Each of the three posts of a marking gantry has to be held to the shop floor, and 30 of these holders are needed a year.

- The post is 76.2 mm wide. Its outer face has two T-slots, 19.05 mm either side of the middle, that take M8 nuts 20 mm long.
- A plate closes the post's lower end. It lies 54 to 73 mm above the floor, flush with the face.
- The post stands on a screw foot and must still move 5 mm up or down for levelling while the holder stays on the floor.
- The floor takes M12 anchors.
- The striking pin's recoil, 50 N at a height of 1,037 mm, lifts the rear post, 330 mm behind the front feet. That makes 157 N of pull.

An angle with a tall upright leg suits a post that moves while its holder doesn't. The leg is 127 mm high and 9.5 mm thick, with four M8 screws at 90 and 115 mm. All four sit above the end plate, in the slots, so the post slides past them until they are tightened. The lowest nuts leave 7 mm for raising it.

The floor leg is 51 mm long and tapers from 13 mm at the heel to 6 mm at the toe. Spot faces give the two anchors a level seat and leave 6 mm of metal. With 157 N acting 32 mm from the anchors, and 49 mm of width left beside the holes, the stress is about 17 MPa, low for 6063-T6.

I saw it from profile to the post's width, spot-face the anchor holes on the mill and drill the others in a jig.

CAD program (FreeCAD, mm):

```python
"""Floor angle."""

import FreeCAD as App
import Part
from FreeCAD import Vector

NX = Vector(-1, 0, 0)
DOWN = Vector(0, 0, -1)
CLEARANCE = {3: 3.4, 4: 4.5, 5: 5.5, 6: 6.6, 8: 9, 10: 11}

PROFILE = 76.2
FACE, SLOT = PROFILE / 2, PROFILE / 4
SLOTS = [-SLOT, SLOT]
ANGLE_H, ANGLE_W, ANGLE_T, ANGLE_HEEL, ANGLE_TOE = 127, 51, 9.5, 13, 6
ANGLE_SCREW_Z = [90, 115]  # both pairs stand above the foot plate, so that the post slides on them while it is levelled

toe, heel, top = (ANGLE_W, ANGLE_TOE), (ANGLE_T, ANGLE_HEEL), (ANGLE_T, ANGLE_H)
points = [(0, 0), (ANGLE_W, 0), toe, heel, top, (0, ANGLE_H), (0, 0)]
section = Part.Face(Part.makePolygon([Vector(x, -FACE, z) for x, z in points]))
angle = section.extrude(Vector(0, PROFILE, 0))

rounds = [e for e in angle.Edges
          if any(e.CenterOfMass.distanceToPoint(Vector(x, 0, z)) < 0.01 for x, z in (toe, heel, top))]
angle = angle.makeFillet(4, rounds)

holes = []
for y in SLOTS:
    # post
    for z in ANGLE_SCREW_Z:
        holes.append(Part.makeCylinder(CLEARANCE[8] / 2, ANGLE_T, Vector(ANGLE_T, y, z), NX))
    # M12 anchors
    anchor = Vector(32, y, ANGLE_HEEL)
    holes.append(Part.makeCylinder(13.5 / 2, ANGLE_HEEL, anchor, DOWN))
    holes.append(Part.makeCylinder(26 / 2, ANGLE_HEEL - ANGLE_TOE, anchor, DOWN))

result = angle.cut(holes).removeSplitter()
Part.show(result)
```
